This cover encloses a robot's tank between base and waist. From the floor and the robot's axis: a deck of 237.5 mm radius lies at height 245 to 249, above a base of about 248 radius. Four posts on the diagonals offer M4 threads at height 459, their outer faces at radius 157, with foam rubber washers 2.4 mm thick, to be squeezed to 2. The next cover starts at 468, and a waist ring hides everything from 428 up; two 2.9 mm screws hold it at 457, 10.5 degrees ahead of each side. An emergency stop's housing, 86 × 84 mm with 32 mm corners, sits at the rear, 211.8 out and 346 high, leaning 24 degrees; it may be struck with 250 N. Two flush 100 mm discs sit 13 degrees ahead of the sides, 200.7 out and 371 high. Yearly: 600.

A large, plain, tapering cover at 600 a year suits vacuum forming: one raised tool and ABS sheet, 3 mm thick once formed, then trimmed, routed and painted. The cone leans about 24 degrees, which matches the stop's face and lets the part leave its tool easily.

From 488 mm across at the foot it narrows to about 344 at height 428. There it steps in to a collar of about 162 mm radius, which takes the screws where the waist ring hides them. The collar leans 3 degrees for draft.

Formed sheet varies in size. The collar's holes are therefore 5 mm for M4 screws, and the rubber washers take up the rest. The lower edge hangs free, about 3 mm outside the deck.

The openings for the stop and the discs leave 0.2 mm all round. How far the sheet gives under a 250 N blow is to be tested.

CAD program (FreeCAD, mm):

```python
"""Skirt."""

import math
import FreeCAD as App
import Part
from FreeCAD import Vector

WALL = 3  # all large covers
SEAM = 0.2  # between neighbouring covers
PILOT = 2.3  # for the 2.9 tapping screw
SLOT_TOP = 245
WAIST_LOW = 428
COLLAR_R = 162
SKIRT_TOP = 466
COLLAR_HOLE = 5
SKIRT = [(246, 235), (234.5, 295, 350), (175.5, WAIST_LOW, 5.5), (COLLAR_R + 1.7, WAIST_LOW, 5), (COLLAR_R - 1, 478)]
SKIRT_SCREW_Z = 459
WAIST_SCREW_Z, WAIST_SCREW_ANGLE = 457, 10.5
SKIRT_LEAN = 24
SKIRT_COVER_D, SKIRT_COVER_Z, SKIRT_COVER_R, SKIRT_COVER_ANGLES = 100, 371, 200.7, (-13, 193)
STOP_Z, STOP_R = 346, 211.8
STOP_W = 86
STOP_H = 84
STOP_CORNER = 32
DIAGONALS = (45, 135, 225, 315)


def polar(r, angle):
    return r * math.cos(math.radians(angle)), r * math.sin(math.radians(angle))


def contour(points, inset=0.0):
    """Lines and arcs through points (x, y, corner radius), moved to their left by inset."""
    spots = [Vector(p[0], p[1], 0) for p in points]
    ways = [(b - a).normalize() for a, b in zip(spots, spots[1:])]
    stations = []
    for i, (spot, point) in enumerate(zip(spots, points)):
        before = ways[max(i - 1, 0)]
        after = ways[min(i, len(ways) - 1)]
        turn = math.atan2(before.cross(after).z, before.dot(after))
        left = Vector(-before.y - after.y, before.x + after.x, 0).normalize()
        apex = spot + left * (inset / math.cos(turn / 2))
        radius = max(point[2] - math.copysign(1, turn) * inset, 0) if len(point) > 2 else 0
        reach = radius * math.tan(abs(turn) / 2)
        crest = apex + left * math.copysign(radius / math.cos(turn / 2) - radius, turn)
        stations.append((apex - before * reach, crest, apex + after * reach))
    edges = []
    for i, (start, crest, end) in enumerate(stations):
        if (end - start).Length > 1e-6:
            edges.append(Part.Arc(start, crest, end).toShape())
        if i < len(stations) - 1:
            edges.append(Part.LineSegment(end, stations[i + 1][0]).toShape())
    return edges


def strip(points, near, far):
    """The section of a wall or bent sheet between two insets of a line."""
    a, b = contour(points, near), contour(points, far)
    first = Part.makeLine(b[0].Vertexes[0].Point, a[0].Vertexes[0].Point)
    last = Part.makeLine(a[-1].Vertexes[-1].Point, b[-1].Vertexes[-1].Point)
    return Part.Face(Part.Wire([*a, last, *reversed(b), first]))


def spun(face):
    """A section (radius, height) turned about Z; its seam lies 10 degrees from the rear (+Y), toward -X."""
    section = face.rotated(Vector(0, 0, 0), Vector(1, 0, 0), 90)
    solid = section.revolve(Vector(0, 0, 0), Vector(0, 0, 1), 360)
    return solid.rotated(Vector(0, 0, 0), Vector(0, 0, 1), 100)


def slab(low, high):
    return Part.makeBox(800, 800, high - low, Vector(-400, -400, low))


def radial(d, angle, z, inner, outer):
    return Part.makeCylinder(d / 2, outer - inner, Vector(*polar(inner, angle), z), Vector(*polar(1, angle), 0))


LEAN = App.Rotation(Vector(1, 0, 0), SKIRT_LEAN - 90)
STOP_FACE = App.Placement(Vector(0, STOP_R, STOP_Z), LEAN)
SKIRT_COVER_FACE = App.Placement(Vector(0, SKIRT_COVER_R, SKIRT_COVER_Z), LEAN)
SKIRT_COVER_PLACES = [
    App.Placement(Vector(0, 0, 0), App.Rotation(Vector(0, 0, 1), a - 90)) * SKIRT_COVER_FACE
    for a in SKIRT_COVER_ANGLES
]
WAIST_SCREW_ANGLES = (-WAIST_SCREW_ANGLE, 180 + WAIST_SCREW_ANGLE)

skirt = spun(strip(SKIRT, 0, WALL))
skirt = skirt.common(slab(SLOT_TOP, SKIRT_TOP))

stop = Part.makeBox(
    STOP_W + 2 * SEAM, STOP_H + 2 * SEAM, 25, Vector(-STOP_W / 2 - SEAM, -STOP_H / 2 - SEAM, -15)
)
stop = stop.makeFillet(STOP_CORNER + SEAM, [e for e in stop.Edges if e.BoundBox.ZLength > 1])
skirt = skirt.cut(stop.transformed(STOP_FACE.toMatrix()))

cover = Part.makeCylinder(SKIRT_COVER_D / 2 + SEAM, 25, Vector(0, 0, -15))
skirt = skirt.cut([cover.transformed(place.toMatrix()) for place in SKIRT_COVER_PLACES])
skirt = skirt.cut([radial(COLLAR_HOLE, a, SKIRT_SCREW_Z, 150, 170) for a in DIAGONALS])
skirt = skirt.cut([radial(PILOT, a, WAIST_SCREW_Z, 150, 170) for a in WAIST_SCREW_ANGLES])

result = skirt.removeSplitter()
Part.show(result)
```
